Busbar trunking needs 180,000 outlet bodies a year, each filling a window 54 mm along by 56.6 mm across. From the window's centre and the sheet's face: four live bars, 3.2 mm thick at 14.5 mm pitch, lie 7.2 to 16.2 mm deep between insulating fins 13 mm apart. Their contacts, 24 mm long, drift 2.5 mm either way. Jaws enter through 18 x 6.6 mm openings, and a 3.4 mm square guide pin at 20.5 along, 7.25 up, reaches 4 mm deep; a wire there must meet no bar. A shutter plate, 45.6 x 51.4 x 1.5 mm, slides 7.55 mm downward from centre against an 18 mm spring. The pin drives it by a ramp 3 mm wide, which lies 4.3 to 12.8 up when shut and reaches 1.3 mm deep. A cover, 68 x 81 mm, turns on a 2 mm pin 43.2 up and 13 out, its knuckles 3.8 to 8.8 mm off centre, and latches opposite. The casing's hems, 9 mm high, flank the outlet 43.6 up and down. Sponge rings, 2 x 3.5 mm, seal both faces. A face plate's four 9 mm legs pass through at 26 along, 21.75 up and down.

So many functions in one place call for a moulding; flame-retardant polycarbonate is tough enough for the bending catch. The tool parts at the flange, with two side cores for hinge eyes and catch.

The 2 mm flange matches the cover, and a kerb 1 mm high on each face locates its sponge ring. In front, walls of 1.5 mm form the shutter's room, with a stop for its spring.

Behind, a shroud 12.6 mm wide hangs round each bar between the fins. It is 29 mm long inside, the contact's 24 and 2.5 each way. Two ribs locate the body in the window with 0.1 mm at each end.

The guide pin runs into a blind pocket 4.5 mm deep, closed by 1.3 mm of plastic, so nothing pushed in there reaches the bar below.

Two posts carry eyes 5 mm wide, just outside the cover's knuckles. Opposite stands the catch, a tongue 12 mm wide and 1 mm thick with a 0.9 mm hook, thin enough for a thumb to bend.

The part in CadQuery (millimetres):

```python
"""Outlet base. Flange, shutter room, phase shrouds, the guide pin's blind pocket, two hinge posts and the cover's catch."""

import math

import cadquery as cq

DEPTH = 27.5
LIP = 9
SHEET = 0.8
BACK = LIP - DEPTH
WINDOW = (54, 56.6, 2)
WALL, THIN, RIB, ROOT_R, PLAY = 2, 1.5, 1.3, 0.5, 0.2  # of mouldings
PITCH = 14.5
BAR_T = 3.2
BAR_H = 9
GRIP_H = 3.3
RIDER_LENGTH = 24
FLOAT = 2.5
BAR_FOOT = BACK + SHEET + THIN
BAR_TOP = BAR_FOOT + BAR_H
COVER_L = 68
COVER_H = 81
COVER_R = 6
COVER_TOP = 13.5
SEAL_SET = 1.2
SEAL_W = 3.5
FLOOR = SEAL_SET + WALL
PLATE_Z, SHUTTER_L, SLOT_L, SLOT_W = 9.5, 45.6, 18, 6.6
STROKE = PITCH / 2
TRAVEL = STROKE + 0.3
SHUTTER_H = 4 * PITCH - SLOT_W
ROOM_L, ROOM_H = SHUTTER_L + 2 * PLAY, SHUTTER_H + TRAVEL
PIN_X, PIN_Y, PIN_W, PIN_END = 20.5, PITCH / 2, 3.4, -4.5  # blind way of the tap-off unit's guide pin
RAMP_LAND = 1
POCKET_FLOOR = -1.5
RAMP_Y = PIN_Y - PIN_W / 2 + STROKE
SPRING_X = -17
SPRING_D = 5
SPRING_FITTED = 18
HINGE_W = 28
EYE_W = 5
HINGE_Y, HINGE_Z, EYE_R, POST_T, ARM_T = 43.2, 13, 2.4, 2.6, 3.4
HINGE_BORE = 2
CATCH_Y, CATCH_W, CATCH_T = -COVER_H / 2 - 0.3, 12, 1
HOOK = 0.2
LEG_X = WINDOW[0] / 2 - 0.3
LEG_W = 9
BARB = 0.9
BAR_YS = [(i - 1.5) * PITCH for i in range(4)]


def rounded(length, width, radius):
    """Rectangle with rounded corners."""
    return cq.Sketch().rect(length, width).vertices().fillet(radius)


def level(z):
    """Horizontal workplane at height z."""
    return cq.Workplane("XY", origin=(0, 0, z))


def roots(body, z):
    """Inside corners where walls and ribs meet a moulding's plate."""
    x, y = WINDOW[0] / 2, WINDOW[1] / 2
    return body.edges(cq.selectors.BoxSelector((-x, -y, z - 0.01), (x, y, z + 0.01)))


def phase_pockets(length, roof, passes):
    """Four open shrouds that hang between the rail's fins; slots in their ends take what is `passes` thick."""
    width, mouth = PITCH - THIN - 2 * PLAY, BAR_FOOT + GRIP_H + 2 * PLAY
    centres = [(0, y) for y in BAR_YS]
    shrouds = (
        level(roof)
        .pushPoints(centres)
        .placeSketch(rounded(length + 2 * THIN, width, 2.4))
        .extrude(mouth - roof, taper=0.5)
    )
    cavities = (
        level(mouth)
        .pushPoints(centres)
        .placeSketch(rounded(length + PLAY, width - 2 * THIN + PLAY, 1))
        .extrude(roof - mouth, taper=0.5)
    )
    slot_h = BAR_TOP + (passes - BAR_T) / 2 + PLAY - mouth
    slots = (
        cq.Workplane("YZ", origin=(-length, 0, mouth + slot_h / 2))
        .pushPoints([(y, 0) for y in BAR_YS])
        .placeSketch(cq.Sketch().trapezoid(passes + 0.6, slot_h, 88.5))
        .extrude(2 * length)
    )
    return shrouds.cut(cavities).cut(slots)


def pin_pocket(wall=0):
    """Blind room for the shutter's ramp, with a well for the guide pin: nothing pushed in there reaches a bar."""
    sweep = 2 * TRAVEL + RAMP_LAND
    pocket = level(FLOOR)
    for y, length, floor in ((RAMP_Y - sweep / 2, sweep, POCKET_FLOOR), (PIN_Y, PIN_W, PIN_END)):
        pocket = (
            pocket.moveTo(PIN_X, y)
            .rect(PIN_W + 2 * (PLAY + wall), length + 2 * (PLAY + wall))
            .extrude(floor - wall - FLOOR, taper=0.5)
        )
    return pocket


post = HINGE_Y - EYE_R
post_back = post + POST_T

# When the open cover is pressed, its posts lean on the casing's hem.
lean = (
    cq.Workplane("YZ", origin=(HINGE_W / 2, post, FLOOR))
    .rect(POST_T, COVER_TOP - ARM_T - PLAY - FLOOR, centered=False)
    .extrude(-2 * EYE_W)
)
eye = (
    cq.Workplane("YZ", origin=(HINGE_W / 2, 0, 0))
    .moveTo(post, FLOOR)
    .lineTo(post, HINGE_Z)
    .threePointArc(
        (HINGE_Y + EYE_R, HINGE_Z),
        (post_back, HINGE_Z - math.sqrt(EYE_R**2 - (post_back - HINGE_Y) ** 2)),
    )
    .lineTo(post_back, FLOOR)
    .close()
    .moveTo(HINGE_Y, HINGE_Z)
    .circle(HINGE_BORE / 2)
    .extrude(-EYE_W)
)
base = lean.union(eye).mirror("YZ", union=True)

catch = (
    cq.Workplane("YZ", origin=(-CATCH_W / 2, CATCH_Y, COVER_TOP))
    .polyline([
        (-CATCH_T, FLOOR - COVER_TOP), (0, FLOOR - COVER_TOP), (0, 0), (BARB, -HOOK), (BARB, 0.4),
        (-0.2, 2.4), (-CATCH_T, 2.4),
    ])
    .close()
    .extrude(CATCH_W)
)
flange = (
    level(FLOOR)
    .placeSketch(rounded(COVER_L, COVER_H, COVER_R))
    .extrude(-WALL)
    .union(level(FLOOR).placeSketch(rounded(HINGE_W + 2, 2 * post_back, 1)).extrude(-WALL))
)
base = flange.union(base).union(catch)

room_wall = (
    level(FLOOR)
    .pushPoints([(0, -TRAVEL / 2)])
    .placeSketch(rounded(ROOM_L + 2 * THIN, ROOM_H + 2 * THIN, 2))
    .extrude(PLATE_Z - FLOOR, taper=0.5)
)
room = (
    level(PLATE_Z)
    .pushPoints([(0, -TRAVEL / 2)])
    .placeSketch(rounded(ROOM_L + 0.1, ROOM_H + 0.1, 0.5))
    .extrude(FLOOR - PLATE_Z, taper=0.5)
)
base = base.union(room_wall).cut(room)

spring_stop = (
    level(FLOOR)
    .moveTo(SPRING_X, -(SPRING_FITTED + THIN) / 2)
    .rect(SPRING_D, THIN)
    .extrude(SPRING_D, taper=0.5)
)
base = (
    base.union(spring_stop)
    .union(phase_pockets(RIDER_LENGTH + 2 * FLOAT, SEAL_SET, BAR_T))
    .union(pin_pocket(RIB))
)

# Two ribs register the base in its window along the run
rib_x = (WINDOW[0] - THIN - PLAY) / 2
ribs = (
    level(SEAL_SET)
    .pushPoints([(-rib_x, 0), (rib_x, 0)])
    .placeSketch(rounded(THIN, 2 * PITCH, 0.5))
    .extrude(-3, taper=1)
)
base = base.union(ribs)
base = roots(base, SEAL_SET).fillet(ROOT_R)

# A kerb on each face locates its gasket
kerb_l, kerb_h, kerb_r = COVER_L - 2 * (SEAL_W + PLAY), COVER_H - 2 * (SEAL_W + PLAY), COVER_R - SEAL_W
kerb_reach = WALL / 2 + SEAL_SET - PLAY
kerb_plane = level(FLOOR - WALL / 2 - kerb_reach)
kerb = (
    kerb_plane.placeSketch(rounded(kerb_l, kerb_h, kerb_r))
    .extrude(2 * kerb_reach)
    .cut(kerb_plane.placeSketch(rounded(kerb_l - 2, kerb_h - 2, kerb_r - 1)).extrude(2 * kerb_reach))
)
base = base.union(kerb).cut(pin_pocket())

bar_slots = (
    level(FLOOR)
    .pushPoints([(0, y) for y in BAR_YS])
    .placeSketch(rounded(SLOT_L, SLOT_W, 0.5))
    .extrude(-WALL)
)
leg_slots = (
    level(FLOOR)
    .rarray(2 * LEG_X - 0.6, 3 * PITCH, 2, 2)
    .rect(3.6, LEG_W - 0.3)
    .extrude(-WALL)
)
result = base.cut(bar_slots).cut(leg_slots)
```
